The owner of a server wants to read a 40 x 20 label from the front while it runs. The label needs a carrier that hides under the circuit board and pulls out by 40. Datum: middle of the front edge, underside; x right, y back, z up, mm.

- Floor: top at z 1. The carrier slides on it.
- Front panel: slot about x -64, 50.8 wide, open to z 1.8.
- Guides: two 3 mm pins in the floor at x -64, y 40 and 50, with 5 mm heads 0.7 above the floor. They must also stop the travel at both ends.
- Obstacles: a 4.2 post at x -86, y 44; a card socket at z 2.1, over y 59 to 87.
- Ahead of the panel a lever's grip covers everything right of x -66, above z 3.5.
- 100,000 a year, fingertip force only.

0.5 PET film slides under the pins' heads with 0.2 to spare, and under the card socket with 0.6. It is flat, so a steel-rule die cuts it.

The front part is 50 wide and keeps that width for 24 behind the panel's face, which takes the 40 x 20 label. Then it narrows to 18, since at full width it would run into the post at x -86.

A slot 3.4 wide in the tail rides on both pins, which keeps the tag straight. Its length is the pins' spacing, the travel and one pin: 10 + 40 + 3 = 53. So its ends meet a pin at exactly 0 and 40.

The pull tab stands 4.2 ahead of the rest of the edge, and only from x -89 to -70. That is 4 to the left of the grip, where a fingertip reaches it.

The model, in OpenSCAD:

```openscad
// Asset tag, pushed in. The origin is at x -64, y 0, z 1 from the brief's datum: middle of the panel's slot, panel's face, top of the floor.

$fn = 96;

PIN_D = 3;
TAG_W = 50;
TAG_T = 0.5;
TAG_PIN_Y = [40, 50];
TAG_PULL = 40;
FILLET = 1.5;

half = TAG_W / 2;
pin = TAG_PIN_Y;
end = pin[1] + TAG_PULL + 7;

module round_outer(r) {
    offset(r = r) offset(delta = -r) children();
}

module round_inner(r) {
    offset(r = -r) offset(delta = r) children();
}

module slot() {
    translate([0, (pin[0] + pin[1] + TAG_PULL) / 2])
        round_outer(FILLET)
            square([PIN_D + 0.4, pin[1] - pin[0] + TAG_PULL + PIN_D], center = true);
}

module tag() {
    linear_extrude(height = TAG_T)
        difference() {
            round_inner(FILLET)
                round_outer(FILLET)
                    polygon([
                        [-half, -4.7], [19 - half, -4.7], [19 - half, -0.5], [half, -0.5], [half, 24],
                        [9, 30], [9, end], [-9, end], [-9, 30], [-half, 24]
                    ]);
            slot();
        }
}

tag();
```
